Two of the four rotors on a 150 g ducted toy quadcopter turn anticlockwise, seen from above. This is their propeller; 200,000 are needed a year.

Heights are from the top of the motor's bell, on the shaft's axis.

1. The shaft is 1.5 mm across its knurl and stands 3.2 mm above the bell, which is 17.2 mm across and turns with it.
2. The duct's bore is 62 mm. It is straight up to 0.7 mm above the datum and flares beyond that. Keep at least 1.3 mm at the tips.
3. Struts under the blades climb outward, to 1.6 mm below the datum at a radius of 29.5 mm. A guard lies 7 mm above it.
4. Lift: 0.37 N at 19,000 rpm in hover, 0.63 N at 24,700 rpm at most, for no more than 4 mN m.
5. Users fit it by hand and prise it off with a thin fork. It must not go on upside down, and must survive light strikes.

Strikes and a press fit both call for a tough plastic, so I mould it in unfilled nylon, parted along the blades' edges.

Three blades reach 59 mm across, which leaves 1.5 mm at the tips. They droop from 2.2 mm above the bell at the root to 0.6 mm at the tip, so the tips run where the duct is narrowest. The pitch falls from 24 degrees at 12 mm radius to 14 at the tip.

A blade weighs about 0.15 g with its centre near 16.5 mm. At 24,700 rpm it pulls with 0.00015 x 0.0165 x 2,587² = 17 N. Over the root's 4 mm² that is about 4 MPa, low for nylon.

The bore is 1.46 mm, a press of 0.04 mm on the knurl. It is 3.4 mm deep and closed above but for a 1 mm vent, so the shaft cannot enter from the wrong side. The hub's skirt ends 0.8 mm above the bell, which lets the fork in.

CAD program (FreeCAD, mm):

```python
"""Anticlockwise propeller."""

import math

import FreeCAD as App
import Part
from FreeCAD import Vector

DRAFT = 1
RIB_DRAFT = 0.6
SHAFT_D = 1.5
SHAFT_L = 3.2
PROP_D = 59
BLADES = 3
HUB_D, HUB_H, HUB_VENT_D = 9.3, 4.1, 1
HUB_SKIRT_Z = 0.8  # room for the fork that prises it off
PROP_PRESS = 0.04  # on the tips of the shaft's knurl
BLADE = [(3.2, 3.4, 1.7, 1.1, 2.2), (7, 5.4, 2.6, 1, 2.2), (12, 7.8, 3.4, 0.9, 2.2), (18, 8.4, 3.1, 0.8, 1.8), (24, 7.4, 2.2, 0.75, 1.2), (27.6, 6, 1.6, 0.75, 0.8), (PROP_D / 2 - 0.1, 4.4, 1.1, 0.75, 0.6)]
BLADE_CAMBER, BLADE_EDGE = 0.06, 0.35  # as shares of the chord and of the thickness


def pin(diameter, start, end, draft=RIB_DRAFT):
    """A round boss or core pin along the z axis, of that diameter at its start."""
    base = Vector(0, 0, start)
    way = Vector(0, 0, 1 if end > start else -1)
    length = abs(end - start)
    if draft:
        return Part.makeCone(diameter / 2, diameter / 2 - length * slope(draft), length, base, way)
    return Part.makeCylinder(diameter / 2, length, base, way)


def slope(angle):
    return math.tan(math.radians(angle))


SIDES = (1, -1)


def blade_line(hand, radius, chord, rise, height, lift=0):
    """A curve across a blade on its camber line; lift gives its faces, which close toward thin edges."""
    steps = [-0.5, -0.4, -0.2, 0, 0.2, 0.4, 0.5]
    points = [Vector(radius, hand * t * chord, height + t * rise + BLADE_CAMBER * chord * (0.6 - 4 * t * t) + lift * (1 - (1 - BLADE_EDGE) * (2 * t) ** 6)) for t in steps]
    curve = Part.BSplineCurve()
    curve.interpolate(Points=points, Parameters=[0.0, 1.0, 3.0, 5.0, 7.0, 9.0, 10.0])
    return curve.toShape()


hand = 1

sections = []
for radius, chord, rise, thick, height in BLADE:
    upper, lower = (blade_line(hand, radius, chord, rise, height, way * thick / 2) for way in SIDES)
    sections.append(Part.Wire([
        upper,
        Part.makeLine(upper.Vertexes[-1].Point, lower.Vertexes[-1].Point),
        lower,
        Part.makeLine(lower.Vertexes[0].Point, upper.Vertexes[0].Point),
    ]))
blade = Part.makeLoft(sections, True, False, False, 8)

part = pin(HUB_D, HUB_SKIRT_Z, HUB_H, RIB_DRAFT)
part = part.makeFillet(0.4, [e for e in part.Edges if abs(e.CenterOfMass.z - HUB_H) < 0.001])
part = part.fuse([blade.rotated(Vector(0, 0, 0), Vector(0, 0, 1), i * 360 / BLADES) for i in range(BLADES)]).removeSplitter()
part = part.cut([pin(HUB_D - 1.8, HUB_H, HUB_H - 0.3, 50), pin(HUB_D - 2.2, 0, HUB_H - 1.3, DRAFT)])
part = part.fuse(pin(3.7, HUB_H, 0)).removeSplitter()
part = part.cut([pin(SHAFT_D - PROP_PRESS, 0, SHAFT_L + 0.2, 0), pin(HUB_VENT_D, 0, HUB_H, 0), pin(SHAFT_D + 0.5, 0, 0.3, 45)])

result = part.removeSplitter()
Part.show(result)
```
